- Front half of a toy robot's left shoulder, which a child turns by hand and which must hold its pose.
- Datum: the pivot's axis at the torso's outer face; outward and up are positive.
- Torso: bearing 12.6 mm across and 3.9 mm long, open inside, in a front and a rear half that close round the pivot. An O-ring of 10 × 1.5 mm supplies the friction.
- Upper arm: a ball of 13.5 mm radius, 15.3 mm out on the axis, with a stem about 15 mm thick that leaves downward, leaning 24° out. A flat on the ball's inner side, 8 mm from its centre and parallel to the stem, keeps it from turning in the shoulder.
- The rear half meets it on the vertical plane through the axis, and brings tapping screws of 2.3 × 8 mm at (5.2, −16.2) and (9.5, 18.3).
- A decorative pad with 2.2 mm pegs sits in front, at (8.3, 10) and (6.4, 0).
- Load: 90 N pull on the arm, 42 N of it along the pivot and 80 N across, in a line through the datum.
- Glossy white, seen from all sides. 200,000 a year.

Split through the pivot, the shoulder closes round the ball and forms its own peg, so the arm needs no separate axle. ABS gives the gloss and holds the screws.

This half carries half of a hollow peg 12.3 mm across. A 16 mm flange behind the bearing takes the pull. A groove of 10.3 mm squeezes the O-ring to 1.15 mm, or 23 %, for about 150 mN m. At the groove the whole peg sees 42/40 + 80 × 2/79 = 3 MPa.

The shell round the peg is the weaker place, because the pull bends it. It is 1.3 mm elsewhere, but 2.5 mm behind the peg.

The ball's seat is cut 0.1 mm larger than the ball, through two ribs that back it. Two screw bosses have spigots that locate the rear half, which leaves the front free of screw holes. Two 2.28 mm holes take the pad's pegs with glue.

CAD program (CadQuery, mm):

```python
"""Left shoulder front, in the robot's frame: x points outward, y to the back and z up. The datum, on the pivot's axis at the torso's outer face, is at (37, 0, 163)."""

import math
import cadquery as cq

wall = 1.3
stout_wall = 2.8  # from the torso's face to the inside of the wall behind the peg, which a pull on the arm bends; the wall starts 0.3 out, and is 2.5 thick
rib_wall = 0.95  # ribs, at their tips: as thin as fills, so that they leave the least mark on the glossy skin
rib_draft = 0.6
corner_r, crossing_r = 0.7, 0.25  # inside corners: between walls, and where a rib crosses a rounded corner
shortest_run = 13  # of a corner that is rounded
fit = 0.1  # a side, between pieces that stay put
glue_gap = 0.08  # on the diameter of a cemented peg
pilot_d = 1.8
boss_d, spigot_d, spigot_high = 4.6, 3.8, 1.0
peg_d, peg_bore, peg_flange_d, peg_flange = 12.3, 7.4, 16, 1.5
ring_groove_d = 10.3  # squeezes the ring by 23 %, and by 12 % at the least: 150 mN m, and never under 55
bearing_long = 3.9
collar_half = 11
shoulder_z = 163
socket_x = 37
shoulder_rings = [(36.4, 163, 0, 19.3, 19.3), (40, 163.6, 2, 23.6, 23.5), (45.5, 164, 8, 25.4, 25.5), (50.3, 163.6, 15, 24.4, 24.5), (53.6, 163, 21, 21.8, 22)]  # x, z, tilt, half the height, reach to the front
shoulder_face_tilt, cuff_r, cuff_high = 21, 20.2, 6
shoulder_screws = [(42.2, 146.8), (46.5, 181.3)]
pad_pegs = [(45.3, 173), (43.4, 163)]
pad_peg_d = 2.2
ball_at, ball_r, ball_flat = (52.3, 0, 163), 13.5, 8
arm_lean = 24
arm_r, arm_long = (7.6, 8.3), 27


def slope(degrees):
    return math.tan(math.radians(degrees))


def polar(r, degrees, centre=(0, 0)):
    return centre[0] + r * math.cos(math.radians(degrees)), centre[1] + r * math.sin(math.radians(degrees))


def outline(points, y, grow=0.0):
    """A closed wire through points (x, z) at a depth y, moved out by grow."""
    flat = [complex(*p) for p in points]
    turn = math.copysign(1, sum((a.conjugate() * b).imag for a, b in zip(flat, flat[1:] + flat[:1])))
    spots = []
    for a, b, c in zip(flat[-1:] + flat, flat, flat[1:] + flat[:1]):
        one, two = (-1j * turn * d / abs(d) for d in (b - a, c - b))
        b += grow * (one + two) / (1 + (one.conjugate() * two).real)
        spots.append(cq.Vector(b.real, y, b.imag))
    return cq.Wire.makePolygon(spots, close=True)


def prism(points, start, end, draft, grow=0.0):
    """An outline drawn out along y from start to end; it narrows by the draft on the way."""
    far = grow - abs(end - start) * slope(draft)
    return cq.Workplane(obj=cq.Solid.makeLoft([outline(points, start, grow), outline(points, end, far)], True))


def rect(u0, u1, v0, v1):
    return [(u0, v0), (u1, v0), (u1, v1), (u0, v1)]


def axial(origin, direction):
    """A workplane through an axis: its x is the radius, and its y runs along the axis."""
    return cq.Workplane(cq.Plane(cq.Vector(*origin), None, cq.Vector(*direction))).transformed(rotate=(90, 0, 0))


def spun(profile, origin, direction):
    """A profile of points (along, radius) revolved about an axis."""
    points = [(0, profile[0][0]), *((r, along) for along, r in profile), (0, profile[-1][0])]
    return axial(origin, direction).polyline(points).close().revolve(360, (0, 0, 0), (0, 1, 0), clean=False)


def section(half, high, mid, lean, level):
    """The outline across the barrel: flat at mid, and a full half ellipse to the front of it."""
    power = 2.05  # 2: an ellipse
    inward = lean * abs(high)
    turns = [k * math.pi / 400 for k in range(401)]
    rise = [abs(math.sin(t)) ** (2 / power) if 0 < k < 400 else 0 for k, t in enumerate(turns)]
    fine = [complex((half - inward * r) * math.copysign(abs(math.cos(t)) ** (2 / power), math.cos(t)), mid + high * r) for t, r in zip(turns, rise)]
    run = [0]
    for a, b in zip(fine, fine[1:]):
        run.append(run[-1] + abs(b - a))
    points = [fine[0]]
    for k in range(1, 12):
        s = run[-1] * k / 12
        i = sum(r <= s for r in run) - 1
        points.append(fine[i] + (fine[i + 1] - fine[i]) * (s - run[i]) / (run[i + 1] - run[i]))
    points.append(fine[-1])
    ends = [cq.Vector(end * high, -inward, 0).normalized() * (run[-1] / 12) for end in (1, -1)]
    flat = cq.Edge.makeLine(cq.Vector(mid, half, level), cq.Vector(mid, -half, level))
    curve = cq.Edge.makeSpline([cq.Vector(p.imag, p.real, level) for p in points], tangents=ends, parameters=[float(k) for k in range(13)], scale=False)
    return cq.Wire.assembleEdges([flat, curve])


def inside_corner(shape, edge):
    """Whether the faces beside an edge form a sharp inside corner."""
    at = edge.positionAt(0.5)
    faces = edge.ancestors(shape, "Face").Faces()
    if len(faces) < 2:
        return False
    one, two = (face.normalAt(at) for face in faces[:2])
    if one.getAngle(two) <= math.radians(30):
        return False
    beside = at + (one - two) * 0.01  # in the material at an inside corner, in the open at an outside one
    return any(solid.isInside(beside) for solid in shape.Solids())


def long_runs(edges):
    """The edges that form runs of some length; the short ones, as round a spigot or in a pilot hole, stay square."""
    runs = []
    for edge in edges:
        ends, run, apart = {vertex.hashCode() for vertex in edge.Vertices()}, [edge], []
        for other_ends, other in runs:
            if ends & other_ends:
                ends, run = ends | other_ends, run + other
            else:
                apart.append((other_ends, other))
        runs = [*apart, (ends, run)]
    return [edge for _, run in runs if sum(e.Length() for e in run) > shortest_run for edge in run]


def round_inside(piece, radius, where):
    """Rounds the inside corners of a piece, where the middle of the edge passes the test."""
    shape = piece.val()
    edges = [edge for edge in shape.Edges() if inside_corner(shape, edge) and where(edge.positionAt(0.5))]
    return cq.Workplane(obj=shape.fillet(radius, long_runs(edges)))


def join_rounded(piece, features, core, radius):
    """Adds ribs and bosses to a piece, as far as they lie in the core, and rounds their roots."""
    solids = [solid for feature in features for solid in feature.intersect(core, clean=False).solids().vals()]
    joined = cq.Workplane(obj=piece.val().fuse(*solids))
    return round_inside(joined, radius, lambda at: any(solid.distance(cq.Vertex.makeVertex(*at.toTuple())) < 0.01 for solid in solids))


def beyond(level=0.0):
    """All that lies across the parting from the front half."""
    return cq.Workplane().box(500, 100, 500, centered=(True, False, True)).translate((0, level, 0))


def rib(x0, x1, z0, z1):
    """A drafted rib that stands from its root on the front wall to its tip at the parting."""
    return prism(rect(x0, x1, z0, z1), 0, -27, -rib_draft)


def boss(at, reach=34):
    """A screw boss from its tip to the front wall; its spigot locates the other half."""
    frame = (at[0], 0, at[1]), (0, -1, 0)
    nose = [(-spigot_high, spigot_d / 2 - 0.2), (0.2 - spigot_high, spigot_d / 2), (0, spigot_d / 2)]
    pilot = spun([(-2, pilot_d / 2 + 0.04), (reach + 1, pilot_d / 2 + 0.04 - (reach + 3) * slope(rib_draft))], *frame)
    return spun([*nose, (0, boss_d / 2), (reach, boss_d / 2 + reach * slope(rib_draft))], *frame).cut(pilot, clean=False)


def peg(origin, direction, root):
    """The hollow flanged peg of a friction pivot, from the bearing's outer face inward; root is how far it reaches back into its shell."""
    middle, end = bearing_long / 2, bearing_long + 0.2
    profile = [(-root, peg_d / 2), (middle - 1, peg_d / 2), (middle - 1, ring_groove_d / 2), (middle + 1, ring_groove_d / 2), (middle + 1, peg_d / 2), (end, peg_d / 2), (end + 0.1, peg_flange_d / 2), (end + peg_flange - 0.2, peg_flange_d / 2), (end + peg_flange, 3)]
    return spun(profile, origin, direction)


def peg_way(origin, direction, root):
    return spun([(-root, peg_bore / 2), (bearing_long + 3, peg_bore / 2)], origin, direction)


pivot = (socket_x, 0, shoulder_z), (-1, 0, 0)
arm_plane = cq.Plane(
    cq.Vector(*ball_at),
    cq.Vector(math.sin(math.radians(arm_lean)), 0, -math.cos(math.radians(arm_lean))),
    cq.Vector(math.cos(math.radians(arm_lean)), 0, math.sin(math.radians(arm_lean))),
)


def ball_and_tube(under, deep):
    """The ball a depth under its skin, and the tube at a depth of its own."""
    flat = ball_flat - under
    below = cq.Workplane().box(40, 40, 20 - flat, centered=(True, True, False)).translate((0, 0, -20))
    tube = (
        axial((0, 0, 0), (1, 0, 0))
        .moveTo(0, 6)
        .lineTo(arm_r[0] - 0.3 - deep, 6)
        .lineTo(arm_r[1] - 0.6 - deep, arm_long)
        .spline([(arm_r[1] - 2.4 - 0.8 * deep, arm_long + 3.6 - 0.5 * deep), (0, arm_long + 5.5 - deep)], includeCurrent=True)
        .close()
        .revolve(360, (0, 0, 0), (0, 1, 0), clean=False)
    )
    return cq.Workplane().sphere(ball_r - under).cut(below, clean=False).union(tube, clean=False)


def tilted(degrees):
    return math.cos(math.radians(degrees)), 0, -math.sin(math.radians(degrees))


def shoulder_barrel(under):
    """A barrel through rings that fan out from the upright inner face to the slanted outer one."""
    rings = []
    mid = 0.7 + 0.2 * under
    for k, (x, z, tilt, high, front) in enumerate(shoulder_rings):
        inward = under * (1.35 if k in (0, len(shoulder_rings) - 1) else 1.05)
        frame = cq.Plane(cq.Vector(x, 0, z), cq.Vector(0, 1, 0), cq.Vector(*tilted(tilt)))
        ring = section(high - inward, inward - front - mid, mid, slope(1.5), 0.25 * (k > 3))
        rings.append(ring.moved(cq.Location(frame)))
    return cq.Workplane(obj=cq.Solid.makeLoft(rings))


def shoulder_form(under):
    r, high = cuff_r - under, cuff_high - under
    cuff = (
        axial(ball_at, tilted(shoulder_face_tilt))
        .moveTo(0, -3.5)
        .lineTo(r - 0.6, -3.5)
        .lineTo(r, 2)
        .spline([(r - 1.5 + 0.3 * under, 4.3 - 0.7 * under), (r - 4.6 + under, high - 0.5)], includeCurrent=True)
        .lineTo(8, high + 0.2)
        .lineTo(0, high + 0.2)
        .close()
        .revolve(360, (0, 0, 0), (0, 1, 0), clean=False)
    )
    inner_face = prism(rect(socket_x + 0.3, 90, 120, 210), 0.5 + 0.1 * under, -32, rib_draft, -under)
    face = shoulder_rings[-1][:2]
    outer_face = prism([(20, 120), polar(45, -90 - shoulder_face_tilt, face), polar(45, 90 - shoulder_face_tilt, face), (20, 210)], 2, -31, 1, -under)
    return shoulder_barrel(under).intersect(outer_face, clean=False).union(cuff, clean=False).intersect(inner_face, clean=False)


def shoulder_ways():
    """The seat of the upper arm, and the hollow of the peg."""
    seat = ball_and_tube(-fit, -fit).val().moved(cq.Location(arm_plane))
    return [cq.Workplane(obj=seat), peg_way(*pivot, stout_wall + 0.6)]


def pad_peg_holes():
    return cq.Workplane("XZ", origin=(0, -16, 0)).pushPoints(pad_pegs).circle((pad_peg_d + glue_gap) / 2).extrude(14)


def make_left_shoulder_front():
    shoulder = (
        shoulder_form(0)
        .union(peg(*pivot, 1.2), clean=False)
        .cut(shoulder_form(wall), clean=False)
        .cut(beyond(), clean=False)
    )
    shoulder = round_inside(shoulder, corner_r, lambda at: abs(at.x - socket_x - 0.3 - wall) < 0.3)
    core = shoulder_form(wall / 2).union(beyond(-0.3), clean=False)
    collar = rib(socket_x + 1.2, socket_x + stout_wall, shoulder_z - collar_half, shoulder_z + collar_half)
    shoulder = join_rounded(shoulder, [collar], core, corner_r / 2)
    cradle = [rib(socket_x, ball_at[0] - 3.6, z - rib_wall / 2, z + rib_wall / 2) for z in (shoulder_z - 5.5, shoulder_z + 5.5)]
    lower, upper = [boss(at) for at in shoulder_screws]
    shoulder = join_rounded(shoulder, [*cradle, upper, lower], core, crossing_r)
    for way in shoulder_ways():
        shoulder = shoulder.cut(way, clean=False)
    return shoulder.cut(pad_peg_holes(), clean=False)


result = make_left_shoulder_front()
```
